Design the base of a round classroom robot; everything else fastens to it. Datum: floor midway between the wheels, x forward, z up, in mm.

- Wheel modules enter from below. Screws: (86, ±101), (−47.5, ±136), (10, ±97.5); seat z 19.
- Battery, 44 x 134 x 28.8, centred at x 73, enters from below; base at z 13. A key groove in its front face at y 40, 4 wide and 3 deep, runs from its top down to z 19.
- Caster: 5 mm stem at x 127, thrust face z 40. Its 45 mm fork plate turns below that, top at z 33.6.
- Deck screws: (−54, ±111), (−38, ±66), (12, ±83), (120, ±74); seat z 69.3. The last pair also guide the sliding bumper between z 64.5 and 69.3.
- Main board screws: (20, ±60), (108, ±60), (60, ±23); seat z 63.9.
- A drawer enters from the rear, on flanges 208 across with their underside at z 66. Between them its body is 200 wide at z 68.4, and narrows downward by 1° a side.
- Battery cover, from below: screws (−14, ±82), (108, ±27), (36, 0); seat z 19.
- Battery contacts, from below: screws (76, ±4.5), (76, ±13.5); seat z 46.5.
- The bumper slides back 5 and yaws 1.2° either way, to stops on the base. Its two levers turn at (138, ±32); seat z 42.
- Charging pads: centred at (123, ±46), underside z 10; screws (106, ±46), seat z 19.
- Cliff sensors at (148.6, ±46) and (59.7, ±149.5), and a floor tracker at (103, 87); seats z 28.
- Speaker, 28 across, at (−8, 0); seat z 23.5.

The robot carries 9 kg. Plastic around the battery must be flame-rated. We build 15,000 a year.

So many seats at different heights, 15,000 times a year, call for one moulding. PC-ABS V0 gives the flame rating and takes knocks.

A 3 mm floor from z 19 to 22 ties it together. The walls that the drawer and wheel modules need anyway also stiffen it: 3 mm thick at the foot, with the drawer's rails ending at z 65.9, just under its flanges.

The battery pocket is 46 x 136 at its mouth, 1 mm clear all round there. Two ribs reach down to z 41.9, 0.1 above the pack, so the pack can hardly move up.

Solid posts this tall would sink and cool slowly. I core them from below and leave at least the top 10.5 mm solid for the screw, with 2.3 mm pilots for 2.9 mm thread-forming screws. The front pair end in 6.4 mm spigots on which the bumper slides.

The caster's stem turns in a 5.25 mm bore, 11.2 long, above its thrust face. All openings and bores draw straight up or down, so the mould needs no slides.

CAD program (CadQuery, mm):

```python
"""Chassis."""

import cadquery as cq
from math import atan2, cos, degrees, dist, radians, sin, tan

DRAFT, LEAST_DRAFT, LEAD_IN = 1, 0.6, 0.3
AXIS = [(0, 0)]
SIDES = (1, -1)  # left, right
BODY_R, LEAN = 164.5, 3  # radius at the floor's underside; the outer walls of the deck and bumper lean in by this angle
FLOOR, FLOOR_TOP = 19, 22
WALL = 3
BODY_END = -4.5  # where the rear wall stops short of the bumper
DECK_UNDER = 77.5
CHASSIS_R, CHASSIS_BULGE, WALL_TOP, WELL_TOP = 158.5, 166.4, 62, 71
DECK_POSTS, POST_TOP = [(-54, 111), (-38, 66), (12, 83)], 69.3
COVER_SCREWS = [(-14, 82), (-14, -82), (108, 27), (108, -27), (36, 0)]
COVER_Z = 10
COVER_WALL = 3
BOSS_D = 6.6
BOSS_TOP = 30
PILOT = 2.3
SMALL_BOSS_D = 5.5
SMALL_PILOT = 1.8
PROP_X = 11
PROP_Y = 8.4
BUMPER_X = 3
BUMPER_R = 173.4
END_ANGLE, END_R = 72, 90  # from here the ends draw in on a tighter arc
BUMPER_WALL = 3.2
GUIDE, GUIDE_D, BUMP_TRAVEL, BUMP_YAW = (120, 74), 6.4, 5, 1.2
TAB_Z = 64.5
STRIP_W = 4
BUFFERS, SIDE_BUFFER, BUFFER_TOP, REST_AT, REST_TOP = [(-42, -34), (-25, -15), (-6, 6), (15, 25), (34, 42)], (76, 93), 27, (20, 153), 80
LEVER_PIVOT = (138, 32)
LEVER_Z = 42
LEVER_TOP = 45.5
PEG_X = 122
PEG_Y = 61
PEG_D = 3
LEVER_SPRING_Z = 48.5
LEVER_SIDES, LEVER_STOP_X, LEVER_FREE = (-5, 2.5), (112, 118), 1.2  # without the bumper a lever turns so many degrees to its stop
SPIGOT_TOP = 51.3
BAY_EDGE = -90
BAY_FACE_T = 3
BAY_FRONT = -50
BAY_HALF = 100
BAY_RAIL = 66
RAIL_END = -119
BAY_PLAY = 0.3
PIVOT = (72, 22)
HOUSING_REAR, HOUSING_FRONT, HOUSING_IN, HOUSING_OUT, MOTOR_BOX_X, MOTOR_BOX_Y = -41.4, 79.3, 103.6, 145.3, 25, 75.6
HOUSING_PLAN = [(HOUSING_REAR, HOUSING_IN), (HOUSING_FRONT, HOUSING_IN), (HOUSING_FRONT, 137.8), (54, HOUSING_OUT), (HOUSING_REAR, HOUSING_OUT)]
HOUSING_EARS = [(86, 101), (-47.5, 136), (10, 97.5)]
PORCH_X = 87
PORCH_Y = (113, 135.3)
CASTER_X = 127
SOCKET_D = 47
SOCKET_Z = 40
SOCKET_TOP = 51.2
STEM_D = 5
STEM_BOSS_D = 10.5
BATTERY_X, BATTERY_SIZE, POCKET_Z = 73, (44, 134, 28.8), 46.5
BATTERY_KEY, KEY_RIB = (40, 4, 3, 19), 2.4  # the pack's groove: y, width, depth, and the height of its closed end
CONTACT_X, CONTACT_PITCH, BARRIER_H = 76, 9, 3
LEAF_EAR = 4
LEAF_PLAY = 0.15
CONTACT_W = 6
PAD_AT = (123, 46)
PAD_T = 0.5
PAD_SCREW_X = 106
CLIFFS = [(148.6, 46, 107), (59.7, 149.5, 163.5)]  # place, and the way the ear points
CLIFF_L, CLIFF_W, CLIFF_EAR, CLIFF_SEAT = 21, 7.4, 15, 28
TRACKER = (103, 87)
TRACKER_PITCH = 22
SPEAKER, SPEAKER_D, SPEAKER_Z = (-8, 0), 28, 23.5
MAIN_Z = 63.9
MAIN_SCREWS = [(20, 60), (108, 60), (60, 23)]
WIRE_SLOT, PAD_SLOT = (84, 92, -18, 18), (102, 109.5, 33.5, 39.5)  # they pass the battery's plug and a two-way JST PH plug


def polar(r, angle, centre=(0, 0)):
    return centre[0] + r * cos(radians(angle)), centre[1] + r * sin(radians(angle))


def both(points):
    """The points on the left, and their mirror images on the right."""
    return [(x, side * y) for x, y in points for side in SIDES]


END_CENTRE = polar(BUMPER_R - END_R, END_ANGLE, (BUMPER_X, 0))
LEVER_WEB = polar(SOCKET_D / 2 + 1, degrees(atan2(LEVER_PIVOT[1], LEVER_PIVOT[0] - CASTER_X)), (CASTER_X, 0))  # a web ties each lever's post to the caster's socket
CLIFF_PLACES = [(x, side * y, side * a) for x, y, a in CLIFFS for side in SIDES]
CLIFF_SCREWS = [polar(CLIFF_EAR, a, (x, y)) for x, y, a in CLIFF_PLACES]
TRACKER_SCREWS = [(TRACKER[0] + side * TRACKER_PITCH / 2, TRACKER[1]) for side in SIDES]
POCKET = (BATTERY_X - BATTERY_SIZE[0] / 2 - 1, BATTERY_X + BATTERY_SIZE[0] / 2 + 1, BATTERY_SIZE[1] / 2 + 1)
CONTACT_YS = [(k - 1.5) * CONTACT_PITCH for k in range(4)]
RAIL_Y = BAY_HALF + BAY_PLAY - (BAY_RAIL - FLOOR_TOP) * tan(radians(LEAST_DRAFT)) + WALL / 2
YAW_ARM, YAW_BEARING = dist(END_CENTRE, (GUIDE[0], 0)), degrees(atan2(END_CENTRE[1], END_CENTRE[0] - GUIDE[0]))
YAWED_END = polar(YAW_ARM, YAW_BEARING + BUMP_YAW, (GUIDE[0] - BUMP_TRAVEL / 2, 0))


# Each solid runs from height z0 to z1, up or down, narrowing by the taper angle


def block(x0, x1, y0, y1, z0, z1, taper=DRAFT, r=0):
    plan = cq.Workplane(origin=((x0 + x1) / 2, (y0 + y1) / 2, z0)).rect(abs(x1 - x0) - 2 * r, abs(y1 - y0) - 2 * r)
    if r:
        plan = plan.offset2D(r)
    return plan.extrude(z1 - z0, taper=taper)


def discs(d, centres, z0, z1, taper=DRAFT):
    return cq.Workplane(origin=(0, 0, z0)).pushPoints(centres).circle(d / 2).extrude(z1 - z0, taper=taper)


def strip(a, b, width, z0, z1, taper=LEAST_DRAFT):
    """A straight bar from a to b."""
    plane = cq.Plane(origin=(a[0], a[1], z0), xDir=(b[0] - a[0], b[1] - a[1], 0), normal=(0, 0, 1))
    return cq.Workplane(plane).center(dist(a, b) / 2, 0).rect(dist(a, b), width).extrude(z1 - z0, taper=taper)


def sector(r0, r1, a0, a1, z0, z1, taper=DRAFT, centre=(0, 0)):
    """Part of a ring, between two angles."""
    h = z1 - z0
    lean = h * tan(radians(taper))
    ring = (
        cq.Workplane("XZ", origin=(centre[0], centre[1], z0))
        .polyline([(-r0, 0), (-r1, 0), (lean - r1, h), (-r0 - lean, h)])
        .close()
        .revolve(360, (0, 0), (0, 1))
    )
    corners = [polar(0.9 * r0, a0, centre), polar(1.1 * r1, a0, centre), polar(1.1 * r1, a1, centre), polar(0.9 * r0, a1, centre)]
    wedge = cq.Workplane(origin=(0, 0, z0)).polyline(corners).close().extrude(h, taper=taper)
    return ring.intersect(wedge)


def bore(d, centres, z0, z1, lead=LEAD_IN):
    """Straight holes with a lead-in at z0."""
    mouths = discs(d + 2 * lead, centres, z0, z0 + (lead if z1 > z0 else -lead), 45)
    return discs(d, centres, z0, z1, 0).union(mouths)


def posts(body, centres, d, foot, top, hollow_from, solid=10.5):
    """Tall screw posts, d across at the top, cored from below up to their solid ends."""
    grow = 2 * (top - foot) * tan(radians(LEAST_DRAFT))
    body = body.union(discs(d + grow, centres, foot, top, LEAST_DRAFT))
    return body.cut(discs(d - 4 + grow, centres, hollow_from, top - solid, LEAST_DRAFT))


def ribs(lines, t, z0, z1):
    bars = cq.Workplane()
    for a, b in lines:
        bars = bars.add(strip(a, b, t, z0, z1))
    return bars


def mirrored(lines):
    return [((a[0], side * a[1]), (b[0], side * b[1])) for a, b in lines for side in SIDES]


def buffers(depth, z0, z1, taper=DRAFT):
    """Lugs that the bumper's shell meets at the end of its travel, and its strip at the end of its yaw"""
    front, side = BUMPER_R - BUMPER_WALL - 0.25, END_R - STRIP_W - 0.35
    lugs = cq.Workplane()
    for a, b in BUFFERS:
        lugs = lugs.add(sector(front - depth, front, a, b, z0, z1, taper, (BUMPER_X - BUMP_TRAVEL, 0)))
    for s in SIDES:
        a, b = sorted(s * a for a in SIDE_BUFFER)
        lugs = lugs.add(sector(side - depth, side, a, b, z0, z1, taper, (YAWED_END[0], s * YAWED_END[1])))
    return lugs


def floor_plate():
    span = (FLOOR, FLOOR_TOP)
    middle = discs(2 * BODY_R, AXIS, *span).intersect(block(BAY_EDGE, BODY_END, -200, 200, *span))
    rear = discs(2 * (BODY_R - BAY_FACE_T - 0.6), AXIS, *span).intersect(block(-200, BAY_EDGE + 10, -200, 200, *span))
    front = discs(2 * CHASSIS_R, [(BUMPER_X, 0)], *span).intersect(block(BODY_END - 10, 200, -155, 155, *span))
    plate = middle.union(rear).union(front)
    for a, b in ((54, 75), (-75, -54)):
        plate = plate.union(sector(140, CHASSIS_BULGE, a, b, *span))
    # The bay's opening widens upwards
    grow = (FLOOR_TOP - FLOOR) * tan(radians(DRAFT))
    bay = RAIL_Y - WALL / 2 - 0.05 + grow
    plate = plate.cut(block(-200, BAY_FRONT + 1 + grow, -bay, bay, FLOOR_TOP, FLOOR))
    return plate.union(buffers(15, *span))


def wheel_opening(grow=0.4):
    """The opening on the left."""
    housing = (
        cq.Workplane(origin=(0, 0, FLOOR))
        .polyline(HOUSING_PLAN)
        .close()
        .offset2D(grow, "intersection")
        .extrude(FLOOR_TOP - FLOOR)
        .edges("|Z")
        .fillet(3 + grow)
    )
    motor_box = block(MOTOR_BOX_X - grow, HOUSING_FRONT + grow, MOTOR_BOX_Y - grow, HOUSING_IN + 10 + grow, FLOOR, FLOOR_TOP, 0)
    porch = block(PIVOT[0] - grow, PORCH_X + grow, PORCH_Y[0] - grow, PORCH_Y[1] + grow, FLOOR, FLOOR_TOP, 0)
    return housing.union(motor_box).union(porch)


def cliff_openings(gap):
    openings = cq.Workplane()
    for x, y, a in CLIFF_PLACES:
        plane = cq.Plane(origin=(x, y, FLOOR), xDir=(*polar(1, a), 0), normal=(0, 0, 1))
        openings = openings.add(
            cq.Workplane(plane).rect(CLIFF_L + 2 * gap, CLIFF_W + 2 * gap).extrude(FLOOR_TOP - FLOOR).edges("|Z").fillet(1.5)
        )
    return openings


def pad_square(x, y, half, z0, z1):
    return block(x - half, x + half, y - half, y + half, z0, z1, DRAFT, 1)


def pocket_block(z0, z1, grow=0):
    return block(POCKET[0] - grow, POCKET[1] + grow, -POCKET[2] - grow, POCKET[2] + grow, z0, z1, DRAFT, 3 + grow)


half, gap = WALL / 2, 0.8 + WALL / 2
well_in, well_out, well_rear, well_front = RAIL_Y, HOUSING_OUT + gap, HOUSING_REAR - gap, MOTOR_BOX_X - gap
bay_wall, roof, caster = BAY_FRONT + 1 + half, POCKET_Z + WALL, [(CASTER_X, 0)]
contacts = [(CONTACT_X, y) for y in CONTACT_YS]
screws = COVER_SCREWS + both(HOUSING_EARS)
small_screws = both([(PAD_SCREW_X, PAD_AT[1])])

body = floor_plate()
# Lips that locate the deck's wall, and kerbs behind the bumper
for a, b in ((93, 122), (-122, -93)):
    body = body.union(sector(158.4, 160.9, a, b, FLOOR_TOP, FLOOR_TOP + 4, LEAN + 1))
for a, b in ((-8, 8), (26, 53), (-53, -26)):
    body = body.union(sector(CHASSIS_R - 3.5, CHASSIS_R - 0.5, a, b, FLOOR_TOP, LEVER_Z - 2, DRAFT, (BUMPER_X, 0)))
body = body.union(buffers(WALL, FLOOR_TOP, BUFFER_TOP, LEAN))
# Rests under the bumper's ends, and props under the middle of the deck
for x, y in both([REST_AT]):
    way = 1 if y > 0 else -1
    body = body.union(block(x - 2, x + 2, way * well_out, y + way * 1.9, FLOOR_TOP, DECK_UNDER - 0.4, LEAST_DRAFT))
    body = body.union(block(x - 1.2, x + 1.2, y - 1.1, y + 1.1, DECK_UNDER - 0.4, REST_TOP))
for x, y in both([(PROP_X, PROP_Y)]):
    body = body.union(block(x - 1.6, x + 1.6, y - 2.6, y + 2.6, FLOOR_TOP, DECK_UNDER - 0.1, LEAST_DRAFT))
    body = body.union(block(x - 4.5, x, y - 1.5, y + 1.5, FLOOR_TOP, DECK_UNDER - 0.1, LEAST_DRAFT))
# Bay rails, bay bulkhead and wheel wells
body = body.union(ribs(mirrored([((RAIL_END, RAIL_Y), (well_rear, RAIL_Y))]), WALL, FLOOR_TOP, BAY_RAIL - 0.1))
body = body.union(ribs([((bay_wall, -RAIL_Y), (bay_wall, RAIL_Y))], WALL, FLOOR_TOP, WALL_TOP))
body = body.union(ribs(mirrored([((well_rear - half, well_out), (36, well_out)), ((bay_wall, well_in), (well_front + half, well_in))]), WALL, FLOOR_TOP, WELL_TOP))
body = body.union(ribs(mirrored([((well_rear, well_in), (well_rear, well_out))]), WALL, FLOOR_TOP, WELL_TOP - 1))
body = body.union(ribs([((well_front, -well_in), (well_front, well_in))], WALL, FLOOR_TOP, WALL_TOP - 2))
body = body.union(ribs([((bay_wall, y), (POCKET[0] - 1, y)) for y in (-48, -24, 24, 48)], 2.8, FLOOR_TOP, roof - 1))
body = body.union(ribs([((-25, -well_in), (-25, well_in)), ((PROP_X, -49.4), (PROP_X, 49.4))], 2.8, FLOOR_TOP, WALL_TOP - 3))
body = body.union(ribs(mirrored([((bay_wall, 66), (-4, 66)), ((-4, 83), (well_front, 83)), ((well_front, 60), (POCKET[0] - 1, 60))]), 2.8, FLOOR_TOP, roof - 1.5))
body = body.union(ribs(mirrored([((-4, 24), (-4, well_in)), ((-80, RAIL_Y), (-80, 130)), ((-98, RAIL_Y), (-98, 119))]), 2.8, FLOOR_TOP, WALL_TOP - 3))
for side in SIDES:
    body = body.union(sector(152, 155, *sorted((side * 106.4, side * 130)), FLOOR_TOP, WALL_TOP + 2, LEAST_DRAFT))
# Battery pocket
body = body.union(pocket_block(FLOOR_TOP, roof, WALL))
body = body.cut(pocket_block(FLOOR, POCKET_Z))
body = body.union(ribs([((POCKET[0], y), (POCKET[1], y)) for y in (-50, 50)], 2, POCKET_Z, COVER_Z + COVER_WALL + BATTERY_SIZE[2] + 0.1))
# A rib enters the pack's groove, so that it goes in one way only; barriers clock the contacts and keep them apart
body = body.union(ribs([((POCKET[1] + 1, BATTERY_KEY[0]), (POCKET[1] - BATTERY_KEY[2] - 0.5, BATTERY_KEY[0]))], KEY_RIB, POCKET_Z, BATTERY_KEY[3] + 1))
lanes = [(k - 2) * CONTACT_PITCH for k in range(5)]
body = body.union(ribs([((CONTACT_X - 21, y), (CONTACT_X + LEAF_EAR + 2, y)) for y in lanes], CONTACT_PITCH - CONTACT_W - 2 * LEAF_PLAY, POCKET_Z, POCKET_Z - BARRIER_H))
body = body.union(discs(SMALL_BOSS_D, contacts, roof, POCKET_Z + 10))
body = body.cut(discs(SMALL_PILOT, contacts, POCKET_Z, POCKET_Z + 8.5, 0))
body = body.cut(block(*WIRE_SLOT, POCKET_Z, roof, 0, 2))
# Caster socket
body = body.union(discs(SOCKET_D + 4.8, caster, FLOOR_TOP, SOCKET_Z + 2.4))
body = body.union(discs(STEM_BOSS_D, caster, SOCKET_Z, SOCKET_TOP))
body = body.cut(discs(SOCKET_D, caster, FLOOR, SOCKET_Z))
body = body.cut(bore(STEM_D + 0.25, caster, SOCKET_Z, SOCKET_TOP, 0.5))
# Pedestals of the charging pads
for x, y in both([PAD_AT]):
    body = body.union(pad_square(x, y, 9, FLOOR, COVER_Z + PAD_T))
    body = body.cut(pad_square(x, y, 6.8, FLOOR_TOP, COVER_Z + PAD_T + 2.2))
# Speaker pocket
body = body.union(discs(SPEAKER_D + 4, [SPEAKER], FLOOR_TOP, SPEAKER_Z + 4))
body = body.cut(discs(SPEAKER_D + 0.3, [SPEAKER], SPEAKER_Z + 4, SPEAKER_Z))
body = body.cut(discs(SPEAKER_D - 3, [SPEAKER], SPEAKER_Z, FLOOR))
# Posts for the deck, the bumper's guides, the main board and the bump levers
body = posts(body, both(DECK_POSTS), 8.5, FLOOR_TOP, POST_TOP, FLOOR)
body = body.union(ribs(mirrored([((105, GUIDE[1]), (GUIDE[0] - 4, GUIDE[1]))]), WALL, FLOOR_TOP, TAB_Z))
body = posts(body, both([GUIDE]), 9.5, FLOOR_TOP, TAB_Z, FLOOR)
body = body.union(discs(GUIDE_D, both([GUIDE]), TAB_Z, POST_TOP))
body = body.cut(bore(PILOT, both(DECK_POSTS + [GUIDE]), POST_TOP, POST_TOP - 9))
body = posts(body, both(MAIN_SCREWS[:2]), 7.5, FLOOR_TOP, MAIN_Z, FLOOR)
body = posts(body, both(MAIN_SCREWS[2:]), 7.5, roof, MAIN_Z, POCKET_Z)
body = body.cut(bore(PILOT, both(MAIN_SCREWS), MAIN_Z, MAIN_Z - 9))
body = body.union(ribs(mirrored([(LEVER_PIVOT, LEVER_WEB)]), 2.4, FLOOR_TOP, SOCKET_Z))
body = posts(body, both([LEVER_PIVOT]), 8.5, FLOOR_TOP, LEVER_Z, FLOOR, WALL)
body = body.union(discs(6, both([LEVER_PIVOT]), LEVER_Z, SPIGOT_TOP, LEAST_DRAFT))
body = body.cut(bore(PILOT, both([LEVER_PIVOT]), SPIGOT_TOP, LEVER_Z - 0.5))
body = body.union(discs(4.4, both([(PEG_X, PEG_Y)]), FLOOR_TOP, LEVER_TOP))
body = body.union(ribs(mirrored([((PEG_X, PEG_Y), (PEG_X, GUIDE[1] - 3.6))]), 2.4, FLOOR_TOP, LEVER_TOP - 1))
body = body.union(discs(PEG_D, both([(PEG_X, PEG_Y)]), LEVER_TOP, LEVER_SPRING_Z + 4, LEAST_DRAFT))
# Stops that keep the levers' springs stretched while the bumper is off
x0, x1 = LEVER_STOP_X
y = LEVER_PIVOT[1] + LEVER_SIDES[1] + (LEVER_PIVOT[0] - x0) * tan(radians(LEVER_FREE)) - (LEVER_TOP - FLOOR_TOP) * tan(radians(LEAST_DRAFT))
y += LEVER_SIDES[0] - LEVER_SIDES[1]
y += LEVER_SIDES[1] - LEVER_SIDES[0]
for side in SIDES:
    body = body.union(block(x0 - 0.3, x1, side * y, side * (y + WALL), FLOOR_TOP, LEVER_TOP + 0.5, LEAST_DRAFT))
# Short bosses
body = body.union(discs(BOSS_D, screws, FLOOR_TOP, BOSS_TOP))
body = body.cut(bore(PILOT, screws, FLOOR, BOSS_TOP - 2))
body = body.union(discs(SMALL_BOSS_D, small_screws, FLOOR_TOP, BOSS_TOP))
body = body.cut(discs(SMALL_PILOT, small_screws, FLOOR, BOSS_TOP - 2, 0))
body = body.union(discs(SMALL_BOSS_D, CLIFF_SCREWS + TRACKER_SCREWS, FLOOR_TOP, CLIFF_SEAT))
body = body.cut(discs(SMALL_PILOT, CLIFF_SCREWS + TRACKER_SCREWS, CLIFF_SEAT, FLOOR + 1.4, 0))
# Openings in the floor
body = body.cut(wheel_opening()).cut(wheel_opening().mirror("XZ"))
body = body.cut(cliff_openings(0.15))
body = body.cut(discs(13, [TRACKER], FLOOR, FLOOR_TOP, 0))
for side in SIDES:
    body = body.cut(block(*PAD_SLOT[:2], side * PAD_SLOT[2], side * PAD_SLOT[3], FLOOR, FLOOR_TOP, 0, 1))

result = body
```
